An electrician must reach the breakers, fuses and mains terminals in the base of our furnace without disturbing any wiring. This part covers them the rest of the time. Nothing may be mounted on it.

The opening lies between two posts 1785 mm apart. Measured from the floor, it reaches from a sill at 15 to 55 mm up to a 30 mm rail at 234 to 264 mm. Sill, rail and posts are flush in front. Sill and rail have M4 threads for this part, 35 and 241 mm above the floor: in each, one midway between the posts and one 840 mm to either side. A fixed panel above uses the same rail from 250 mm upward and stays on.

Live gear begins about 99 mm behind the frame's front. Room air has to enter through this part to cool it, but a finger must not. The standard test finger is 12 mm thick.

One person takes it off, with a common hand tool. The room is dry. We need one for each machine, 12 a year.

This is a plain sheet that has to come off easily, let air in and keep fingers out. I cut it by laser from 1.5 mm DC01, fold its two ends and paint it. It weighs about 4.4 kg, so one person can lift it away.

It reaches from 25 to 248 mm above the floor. That laps the sill by 30 mm and the rail by 14 mm, and leaves 2 mm to the fixed panel above. Six M4 screws hold it, three on the sill and three on the rail. With these out, the whole opening of 179 mm is free.

Air enters by 36 slots of 150 × 6 mm, together 36 × 9 = 324 cm². At 6 mm they are half as wide as the test finger.

The ends are folded back into the opening, 2 mm from each post, so the cover finds its place between them before the screws go in.

The mains terminals behind the cover stay live when the main isolator is off, and a bare sheet would not tell the electrician so. After painting, I therefore stick a sign on the plain strip above the slots, midway between the posts: the yellow shock-hazard triangle, 50 mm high, with the words "Mains terminals live with isolator off" beside it. The strip is 88 mm high from the slots to the upper screws' heads, so the sign covers neither.

CAD program (build123d, mm):

```python
"""Switchgear cover.

x = 0 lies midway between the posts, y points up from 228.5 above the floor,
and z = 0 is the outer face, with z toward the room.
"""

from functools import cache
from build123d import *

CUT = Mode.SUBTRACT
RIGHT, BACK, UP = Vector(1, 0, 0), Vector(0, 1, 0), Vector(0, 0, 1)


def about(middle, size):
    return (middle - size / 2, middle + size / 2)


def span(start, size):
    return tuple(sorted((start, start + size)))


def grid(us, vs):
    return [(u, v) for u in us for v in vs]


def spread(count, pitch, middle=0):
    return [middle + (k - (count - 1) / 2) * pitch for k in range(count)]


FLOOR_GAP, DECK, HEIGHT = 15, 442, 2240
POST = 50
RAIL = 40
SKIN = 1.5
FLANGE = 20
LONGEST_FOLD = 1500
PANEL_GAP = 2
COVER_LAP = 30
SILL_Z = span(FLOOR_GAP, RAIL)
DECK_Z = span(DECK, -RAIL)
TOP_Z = span(HEIGHT, -RAIL)
BASE_Z, UPPER_Z, TALL_Z = (SILL_Z[1], DECK_Z[0]), (DECK, TOP_Z[0]), (SILL_Z[1], TOP_Z[0])  # openings between rails
BASE_H, UPPER_H, TALL_H = (z[1] - z[0] for z in (BASE_Z, UPPER_Z, TALL_Z))
BASE_MID, UPPER_MID, TALL_MID = (sum(z) / 2 for z in (BASE_Z, UPPER_Z, TALL_Z))
CLEARANCE = {3: 3.4, 4: 4.5, 5: 5.5, 6: 6.6, 8: 9, 10: 11}
FURNACE_L = 2135
GAUGE_BAY = 200
DOORWAY = (POST - FURNACE_L, -2 * POST - GAUGE_BAY)
DOORWAY_W = DOORWAY[1] - DOORWAY[0]
CONTROL_RAIL = 30
CONTROL_RAIL_Z = 249
BASE_PANELS = {  # from the base's middle: the opening, the sheet, and the two rows of screws
    piece: [sorted((CONTROL_RAIL_Z - BASE_MID + side * on_rail, side * (BASE_H / 2 + on_sill))) for on_rail, on_sill in ((CONTROL_RAIL / 2, 0), (PANEL_GAP / 2, COVER_LAP), (8, RAIL / 2))]
    for piece, side in (("Control panel", 1), ("Switchgear cover", -1))}
BASE_PANEL_SPOTS = {piece: grid(spread(3, 840), rows) for piece, (_, _, rows) in BASE_PANELS.items()}


def block(x, y, z, mode=Mode.ADD):
    with Locations((min(x), min(y), min(z))):
        Box(*(abs(b - a) for a, b in (x, y, z)), align=Align.MIN, mode=mode)


def slab(w, h, z, spots=((0, 0),), mode=Mode.ADD, corner=0):
    """Rectangles about the spots, over the range z."""
    if corner:
        with BuildSketch(Plane.XY.offset(min(z))) as outline:
            with Locations(*spots):
                RectangleRounded(w, h, corner)
        extrude(outline.sketch, abs(z[1] - z[0]), dir=UP, mode=mode)
    else:
        with Locations(*[(u, v, sum(z) / 2) for u, v in spots]):
            Box(w, h, abs(z[1] - z[0]), mode=mode)


def disc(d, z, spots=((0, 0),), mode=Mode.ADD):
    """Circles about the spots, over the range z."""
    with Locations(*[(u, v, sum(z) / 2) for u, v in spots]):
        Cylinder(d / 2, abs(z[1] - z[0]), mode=mode)


def prism(outline, axis, reach, mode=Mode.ADD):
    """An outline in (y, z), (x, z) or (x, y), drawn along the axis "x", "y" or "z" over a range."""
    plane, way = {"x": (Plane.YZ, RIGHT), "y": (Plane.XZ, BACK), "z": (Plane.XY, UP)}[axis]
    extrude(Pos(way * min(reach)) * (plane * outline), abs(reach[1] - reach[0]), dir=way, mode=mode)


def folded(t, *points, radius=None):
    """The section of a folded sheet whose metal lies left of the line; the inside radius is t unless given."""
    radius, line = radius or t, [Vector(p) for p in points]
    lefts = [UP.cross(b - a).normalized() for a, b in zip(line, line[1:])]
    other = [p + (m + n) * (t / (1 + m.dot(n))) for p, m, n in zip(line, lefts[:1] + lefts, lefts + lefts[-1:])]
    outside = [m.cross(n).Z > 0 for m, n in zip(lefts, lefts[1:])]
    with BuildSketch() as section:
        with BuildLine():
            FilletPolyline(*line, radius=[radius + t * out for out in outside])
            FilletPolyline(*other, radius=[radius + t * (not out) for out in outside])
            Line(line[0], other[0])
            Line(line[-1], other[-1])
        make_face()
    return section.sketch


def channel(w, t, depth):
    return folded(t, (w / 2, -depth), (w / 2, 0), (-w / 2, 0), (-w / 2, -depth))


def side_flanges(w, t, depth, reach):
    # An edge longer than LONGEST_FOLD is notched and folded in two lengths
    start, end, middle = *reach, sum(reach) / 2
    for length in [reach] if end - start <= LONGEST_FOLD else [(start, middle - 3), (middle + 3, end)]:
        prism(channel(w, t, depth), "y", length)


def base_panel(piece):
    opening, sheet, _ = BASE_PANELS[piece]
    w = DOORWAY_W - 2 * PANEL_GAP
    block(about(0, w - 6 * SKIN), sheet, (-SKIN, 0))
    side_flanges(w, SKIN, FLANGE, (opening[0] + 5, opening[1] - 5))
    disc(CLEARANCE[4], (-SKIN, 0), BASE_PANEL_SPOTS[piece], CUT)


@cache
def make_switchgear_cover():
    """Nothing is wired to it: it comes off in front of the breakers, fuses and mains terminals."""
    with BuildPart() as part:
        base_panel("Switchgear cover")
        slab(150, 6, (-SKIN, 0), grid(spread(9, 180), spread(4, 18, -110)), CUT)  # the strip above stays plain for the warning sign
    return part.part


result = make_switchgear_cover()
```
